The bolt on which the blades of our shears turn also sets how hard they press together. Heights are from the rubbing face between the blades, positive into the head.

- Fixed blade from 0 to 1.9 mm, moving blade from 0 to -1.9 mm, both with 6.0 mm holes.
- Below them a 1 mm nylon washer, then a coil spring of 40 N/mm, 9.3 mm outside and 6.5 mm inside, to be held at 8 mm length for 40 N.
- In the acetal head an M5 lock nut from 3.6 to 9.8 mm, trapped against turning; the hole behind it ends at 11.7 mm.

The moving blade swings 29° at every cut, 50,000 cuts a season, and a twig can load the pivot with 620 N sideways. Owners should be able to raise the pressure with a household tool as things wear. It lives in wet grass. 100,000 a year.

One bolt does both jobs if its bearing and its thread are kept apart. A plain journal, 5.85 mm thick, runs from the head through spring, washer and both blades and ends at 1.7 mm, so no thread wears in the blade holes. It then cones down to M5, which starts at 2.4 mm and ends at 10.5 mm, 0.7 mm past the nut.

Strength is no issue, at 620 N / 27 mm² = 23 MPa of shear. The journal has to resist wear, though, so the bolt is 23MnB4, cold headed, with rolled thread, hardened to class 10.9 and zinc plated.

The hexagon head measures 10 mm across flats, a household spanner size, and covers the 9.3 mm spring. One turn shortens the spring by 0.8 mm and adds 32 N; the lock nut keeps the setting. There is 1.2 mm of room behind the tip, one and a half turns for taking up wear.

CAD program (CadQuery, mm):

```python
"""Pivot bolt. A spanner on its head sets how hard the blade spring presses the blades together."""

import math

import cadquery as cq

PLAY = 0.2
BLADE_T = 1.9
BLADE_PLAY = 0.15
PIVOT_D = 6
BOLT_D = 5
BOLT_AF = 10
BOLT_HEAD_H = 2.4
BOLT_THREAD = 2.4
BOLT_TIP = 10.5
THRUST_WASHER = (6.4, 12, 1)  # bore, outside, thickness
BLADE_SPRING = (1.4, 9.3, 2, 9, 8)  # 40 N as set, and 32 N more for a turn of the pivot bolt
WASHER_Z = -BLADE_T - THRUST_WASHER[2]
BOLT_Z = WASHER_Z - BLADE_SPRING[4]


def spun(profile):
    """A round piece from (radius, z) corners."""
    return cq.Workplane("XZ").polyline(profile).close().revolve(360, (0, 0, 0), (0, 1, 0))


def bolt_profile(thread):
    """Head before it is trimmed, plain journal through both blades, and the end that takes the thread."""
    head, r, under = BOLT_AF / 2 + 0.8, (PIVOT_D - BLADE_PLAY) / 2, BOLT_Z - BOLT_HEAD_H
    return [(0, under), (head - 1, under), (head, under + 0.6), (head, BOLT_Z), (r, BOLT_Z), (r, BLADE_T - PLAY),
            (thread / 2, BOLT_THREAD - 0.3), (thread / 2, BOLT_TIP - 0.5), (thread / 2 - 0.5, BOLT_TIP),
            (0, BOLT_TIP)]


hexagon = cq.Workplane("XY").polygon(6, BOLT_AF / math.cos(math.pi / 6)).extrude(20, both=True)

result = spun(bolt_profile(BOLT_D)).intersect(hexagon)
```
